- Guides an adjusting needle in an air cylinder's cap, seals round it and keeps it from being screwed right out.
- Heights are from the cap's spot face, outward positive; the spot face is 13 across.
- Cap: M9 x 0.75 from -0.8 to -9; O-ring 9 x 1 in a recess 11 across and 0.8 deep.
- Needle: M5 x 0.5 stud. Its 5.6 collar, with a 4 x 1 O-ring on a 4.2 root, lies at -7.2 to -4.3 when shut and must stop after 1.5 of lift.
- An M5 lock nut, 8 across flats, tightens on the outer end.
- Air at 10 bar; weld spatter outside.
- Fitted with 2 N m and thread locker.
- Four per cylinder, 20,000 a year.

At 20,000 a year this is bar work, and free-cutting brass suits the two fine threads. It is nickel-plated.

The bore is 5.8, which squeezes the needle's 1 mm O-ring to 0.8. It ends at -2.8, exactly 1.5 above the collar of a shut needle. The step there is the stop that keeps the needle captive. Beyond it the M5 x 0.5 thread runs 4.8 to the top.

The shank goes 7 deep, so its bore already surrounds the O-ring when the needle is shut. Under the head a relief of 7.9 lets the M9 thread run out, and the 12.5 head can close down on its own O-ring.

A screwdriver cannot reach past the stud, so the slot is for a forked driver. It is 8 long and 1.5 deep, and the lock nut covers it.

CAD program (FreeCAD, mm):

```python
"""Needle sleeve."""

import FreeCAD as App
import Part
from FreeCAD import Vector

LEAD = 0.5  # lead-in chamfers
SPOT_R = 28  # spot faces, from the rod's axis
SLEEVE_THREAD = 9
SLEEVE_L = 7
SEAT_R = 15
NEEDLE_THREAD = 5
COLLAR_TO = 8.7
NEEDLE_TRAVEL = 1.5
SLEEVE_HEAD_D, SLEEVE_HEAD, SLEEVE_EDGE = 12.5, 2, 0.8
SLEEVE_BORE = 5.8  # the needle's O-ring runs in it
SLEEVE_STOP = SEAT_R + COLLAR_TO + NEEDLE_TRAVEL - SPOT_R
SLEEVE_RELIEF_D, SLEEVE_RELIEF_L = 7.9, 1.3
DRIVER_L, DRIVER_W, DRIVER_DEPTH = 8, 1.5, 1.5  # the slot for a forked driver lies under the lock nut


def half_section(*points):
    """Half of a round piece's section, from (diameter, z) corners."""
    corners = [Vector(d / 2, 0, z) for d, z in points]
    return Part.Face(Part.makePolygon(corners + corners[:1]))


def groove(root, outside, z, width):
    """Section of a plain groove that starts at z."""
    return half_section((root, z), (outside, z), (outside, z + width), (root, z + width))


SLEEVE_SHANK = [(SLEEVE_THREAD - 2 * LEAD, -SLEEVE_L), (SLEEVE_THREAD, LEAD - SLEEVE_L), (SLEEVE_THREAD, 0), (SLEEVE_HEAD_D, 0)]
SLEEVE_TOP = [(SLEEVE_HEAD_D, SLEEVE_HEAD - SLEEVE_EDGE), (SLEEVE_HEAD_D - 4 * SLEEVE_EDGE, SLEEVE_HEAD)]
SLEEVE_MOUTH = [(SLEEVE_BORE + LEAD, -SLEEVE_L), (SLEEVE_BORE, LEAD - SLEEVE_L), (SLEEVE_BORE, SLEEVE_STOP), (NEEDLE_THREAD, SLEEVE_STOP)]

# its head presses an O-ring onto the cap, and is the seat of the lock nut
section = half_section(*reversed(SLEEVE_MOUTH), *SLEEVE_SHANK, *SLEEVE_TOP, (NEEDLE_THREAD, SLEEVE_HEAD))
sleeve = section.revolve(Vector(0, 0, 0), Vector(0, 0, 1), 360)
relief = groove(SLEEVE_RELIEF_D, SLEEVE_HEAD_D, -SLEEVE_RELIEF_L, SLEEVE_RELIEF_L)
sleeve = sleeve.cut(relief.revolve(Vector(0, 0, 0), Vector(0, 0, 1), 360))

r = DRIVER_W / 2
x = DRIVER_L / 2 - r
z = SLEEVE_HEAD
slot = Part.Wire([
    Part.LineSegment(Vector(-x, -r, z), Vector(x, -r, z)).toShape(),
    Part.Arc(Vector(x, -r, z), Vector(x + r, 0, z), Vector(x, r, z)).toShape(),
    Part.LineSegment(Vector(x, r, z), Vector(-x, r, z)).toShape(),
    Part.Arc(Vector(-x, r, z), Vector(-x - r, 0, z), Vector(-x, -r, z)).toShape(),
])
sleeve = sleeve.cut(Part.Face(slot).extrude(Vector(0, 0, -DRIVER_DEPTH)))

result = sleeve.removeSplitter()
Part.show(result)
```
